Design a rover's lower body, which holds its battery and a 2 kg payload in abrasive dust; five a year. From the seam's middle (x across, y along), the lid is 284 x 176 mm and narrows from y ±100 to 117 wide at y ±117, with M3 screws at ±50.5, ±102 and 3 mm dowels at 51, ±134.5. Legs bolt up against a face 14 below by M5 at ±33.75, ±125, with up to 1,080 N an end on landing. The payload seats 30 below on M4 at ±25, ±82; braces take M3 at y ±7.5, 21 below, on faces at x ±68.5. Cell packs stand 27.5 below and take M3 at ±38.2, y 0 and ±78, a board M3 at ±11.5, y -36 and 78, all from 21.5 below. Cameras 25 wide enter the ends to y ±124, with M3 at ±18.5, ±131 on seats 6.5 below. An M6 switch sits at y 66 in the -x wall; M8 sockets at (-76.5, 24), (-76.5, 0) and (76.5, -64).

Nearly every neighbour needs a thread at its own height, so I mill the tray from 6061 plate and leave metal only where a screw wants it. A shallow rim, 14 mm deep with 3 mm walls and a 2.5 mm floor, follows the lid. Under it a tub of 122 x 180 mm, with 2 mm side walls, takes the cells and brings the payload's seat to 30 mm below the seam.

The floor thickens to 7.5 mm at the ends for the legs' M5 threads. Beside each pair of braces the tub's wall is 9.5 mm thick and the holes stop at 7.5, so no screw can reach a cell. The payload's threads run up into ribs inside the tub's ends and are blind too, which keeps dust out. The switch has a 5 mm wall. Inside corners have a radius of at least 3.2 mm for the cutter.

The model, in CadQuery:

```python
"""Tray."""

import math
import cadquery as cq

CORNER_R = 3.2  # milled inside corners
BOX_L, BOX_W = 284, 176
NOSE_W = 117  # across the stepped-in ends
SHOULDER_Y = 100  # where the sides turn in
SHOULDER_ANGLE = 30
SHOULDER_R, STEP_R, NOSE_R = 8, 8, 10
EDGE_R = 2
WALL = 3
RIM_H, FLOOR_T = 14, 2.5
END_PAD_Y, END_PAD_T = 119, 7.5  # thick floor for the legs' threads
TUB_L, TUB_W, TUB_H, TUB_WALL, TUB_R = 180, 122, 16, 2, 8  # belly tub for the cells
TUB_FLOOR = FLOOR_T - RIM_H - TUB_H
BOSS_D, SMALL_BOSS_D = 10, 8
BOSS_TOP, BOSS_DEPTH = TUB_FLOOR + 6, 7.3  # bosses on the tub's floor
LID_SCREWS = [(sx * 50.5, sy * 102) for sx in (-1, 1) for sy in (-1, 1)]
LID_SCREW_DEPTH = 9
DOWELS = [(51, s * 134.5) for s in (-1, 1)]  # both on one side, so that the lid goes on one way only
DOWEL_D = 3
DOWEL_L = 8
DOWEL_BLOCK = (46, 129.5)
TAB_X, TAB_Y = 33.75, 125  # the legs' screws
TAB_SCREWS = [(sx * TAB_X, sy * TAB_Y) for sx in (-1, 1) for sy in (-1, 1)]
PAD_RUN_OUT = 6
PAYLOAD_HOLES = [(sx * 25, sy * 82) for sx in (-1, 1) for sy in (-1, 1)]  # M4
PAYLOAD_DEPTH, PAYLOAD_RIB = 8.5, 8
SWITCH_Y, SWITCH_Z, SWITCH_WALL, SWITCH_HOLE = 66, -6.5, 5, 6.2
CHARGE_AT, PAYLOAD_SOCKET_AT, SERVICE_AT = (-76.5, 24), (76.5, -64), (-76.5, 0)  # under the rim, where a hand reaches them beside payload and struts
PANEL_SOCKETS_AT = (CHARGE_AT, PAYLOAD_SOCKET_AT, SERVICE_AT)
SOCKET_HOLE = 8.2
MONITOR_L = 126
MONITOR_Y = 21
MONITOR_SCREWS = [(sx * 11.5, sy * (MONITOR_L / 2 - 6)) for sx in (-1, 1) for sy in (-1, 1)]
PACK_X = 38.2
PACK_SCREWS = (-78, 0, 78)
MOUNT_W = 25
MOUNT_Y = 124
MOUNT_SCREW_X = 18.5
MOUNT_SCREW_Y = 131
STRUT_D = 6
STRUT_WALL = 1
STRUT_X = 67.5
STRUT_SEAT = STRUT_X + STRUT_D / 2 - 2 * STRUT_WALL
STRUT_HIGH = (7.5, -21)  # its eye on the tub
STRUT_PAD_L, STRUT_RUN_OUT = 26, 4
STRUT_DEPTH = 7.5  # blind in the tub's 9.5 wall, so that no screw can reach the cells behind it


def tan(angle):
    return math.tan(math.radians(angle))


def rounded(points):
    """A sketch through (x, y) or (x, y, corner radius) points."""
    corners = [p[:2] for p in points]
    sketch = cq.Sketch().polygon([*corners, corners[0]])
    for x, y, r in (p for p in points if len(p) == 3):
        sketch = sketch.vertices(cq.selectors.NearestToPointSelector((x, y, 0))).fillet(r).reset()
    return sketch


def both_sides(half):
    """A half outline at +x, closed by its mirror image."""
    return [*half, *[(-p[0], *p[1:]) for p in reversed(half) if p[0]]]


def four_corners(quarter):
    """A quarter outline, running from +x toward +y, closed by its mirror images."""
    upper = both_sides(quarter)
    return [*upper, *[(p[0], -p[1], *p[2:]) for p in reversed(upper)]]


def box_quarter(inset):
    """A quarter of the box's outline, inset from its outer face."""
    x, nose, end = BOX_W / 2 - inset, NOSE_W / 2 - inset, BOX_L / 2 - inset
    y = SHOULDER_Y - inset * tan((90 - SHOULDER_ANGLE) / 2)
    return [(x, y, SHOULDER_R - inset), (nose, y + (x - nose) * tan(SHOULDER_ANGLE), STEP_R + inset), (nose, end, NOSE_R - inset)]


def box_outline(inset=0):
    return rounded(four_corners(box_quarter(inset)))


def wall_pads(pads):
    """The corners of a thick stretch of the +x wall, in steps of (from y, to y, thickness)."""
    wall, crown = BOX_W / 2 - WALL, [(BOX_W / 2 - thickness, y, CORNER_R) for *ends, thickness in pads for y in ends]
    return [(wall, crown[0][1] - PAD_RUN_OUT, CORNER_R), *crown, (wall, crown[-1][1] + PAD_RUN_OUT, CORNER_R)] if pads else []


def box_room(left_pads=(), right_pads=()):
    """The room inside the walls, with a block for a dowel in each corner of the ends."""
    shoulder, step, (nose, end, _) = box_quarter(WALL)
    x, y = DOWEL_BLOCK
    points = four_corners([shoulder, step, (nose, y, CORNER_R), (x, y, 4), (x, end, CORNER_R)])
    half = len(points) // 2
    return rounded([*points[:half], *[(-x, y, r) for x, y, r in reversed(wall_pads(right_pads))], *points[half:], *wall_pads(left_pads)])


def tub_outline():
    """The belly tub, with a pad for the struts on each side."""
    return rounded(four_corners([(STRUT_SEAT, STRUT_PAD_L / 2, 2), (TUB_W / 2, STRUT_PAD_L / 2 + STRUT_RUN_OUT, CORNER_R), (TUB_W / 2, TUB_L / 2, TUB_R)]))


def tub_room():
    """The room in the tub, with a rib for each payload screw at its ends."""
    x, y = TUB_W / 2 - TUB_WALL, TUB_L / 2 - TUB_WALL
    hole_x, hole_y = PAYLOAD_HOLES[-1]
    a, b, tip, r = hole_x + PAYLOAD_RIB / 2, hole_x - PAYLOAD_RIB / 2, hole_y - PAYLOAD_RIB / 2, PAYLOAD_RIB / 2 - 0.1
    return rounded(four_corners([(x, y, TUB_R - TUB_WALL), (a, y, CORNER_R), (a, tip, r), (b, tip, r), (b, y, CORNER_R)]))


def monitor_screws():
    return [(x, y + MONITOR_Y) for x, y in MONITOR_SCREWS]


def pack_screws():
    return [(side * PACK_X, y) for side in (-1, 1) for y in PACK_SCREWS]


def mount_screws():
    return [(sx * MOUNT_SCREW_X, sy * MOUNT_SCREW_Y) for sx in (-1, 1) for sy in (-1, 1)]


floor, bottom = FLOOR_T - RIM_H, -RIM_H - TUB_H
room = box_room(right_pads=[(SWITCH_Y - 9, SWITCH_Y + 9, SWITCH_WALL)])
middle = room.copy().rect(BOX_W, 2 * END_PAD_Y, mode="i").reset().vertices(">Y or <Y").fillet(CORNER_R).reset()

tray = cq.Workplane("XY").placeSketch(box_outline()).extrude(-RIM_H).faces("<Z").edges().fillet(EDGE_R)
tray = tray.union(cq.Workplane("XY", origin=(0, 0, -RIM_H)).placeSketch(tub_outline()).extrude(-TUB_H))
tray = tray.cut(cq.Workplane("XY").placeSketch(room).extrude(END_PAD_T - RIM_H))
tray = tray.cut(cq.Workplane("XY").placeSketch(middle).extrude(floor))
tray = tray.cut(cq.Workplane("XY").placeSketch(tub_room()).extrude(TUB_FLOOR))

lid_bosses = cq.Workplane("XY").pushPoints(LID_SCREWS).circle(BOSS_D / 2).extrude(floor)
tray = tray.union(lid_bosses).pushPoints(LID_SCREWS).hole(3, LID_SCREW_DEPTH)

tub_screws = cq.Workplane("XY", origin=(0, 0, BOSS_TOP)).pushPoints([*monitor_screws(), *pack_screws()])
tray = tray.union(tub_screws.circle(SMALL_BOSS_D / 2 - 0.5).extrude(TUB_FLOOR - BOSS_TOP))
tub_screws = cq.Workplane("XY", origin=(0, 0, BOSS_TOP)).pushPoints([*monitor_screws(), *pack_screws()])
tray = tray.cut(tub_screws.circle(3 / 2).extrude(-BOSS_DEPTH))

# the cameras' notches
notches = (
    cq.Workplane("XY")
    .pushPoints([(0, BOX_L / 2), (0, -BOX_L / 2)])
    .rect(MOUNT_W + 0.2, BOX_L - 2 * MOUNT_Y)
    .extrude(-RIM_H)
    .edges("|Z")
    .fillet(CORNER_R)
)
tray = tray.cut(notches)

tray = (
    tray.pushPoints(DOWELS)
    .hole(DOWEL_D, DOWEL_L / 2)
    .pushPoints(TAB_SCREWS)
    .hole(5)
    .pushPoints(mount_screws())
    .hole(3)
    .pushPoints(PANEL_SOCKETS_AT)
    .hole(SOCKET_HOLE)
)
tray = tray.cut(cq.Workplane("XY", origin=(0, 0, bottom)).pushPoints(PAYLOAD_HOLES).circle(4 / 2).extrude(PAYLOAD_DEPTH))

for sx in (-1, 1):
    strut_holes = (
        cq.Workplane("YZ", origin=(sx * STRUT_SEAT, 0, 0))
        .pushPoints([(sy * STRUT_HIGH[0], STRUT_HIGH[1]) for sy in (-1, 1)])
        .circle(3 / 2)
        .extrude(STRUT_DEPTH, both=True)
    )
    tray = tray.cut(strut_holes)

switch_hole = cq.Workplane("YZ", origin=(-BOX_W / 2, SWITCH_Y, SWITCH_Z)).circle(SWITCH_HOLE / 2).extrude(SWITCH_WALL + 1, both=True)
tray = tray.cut(switch_hole)

result = tray
```
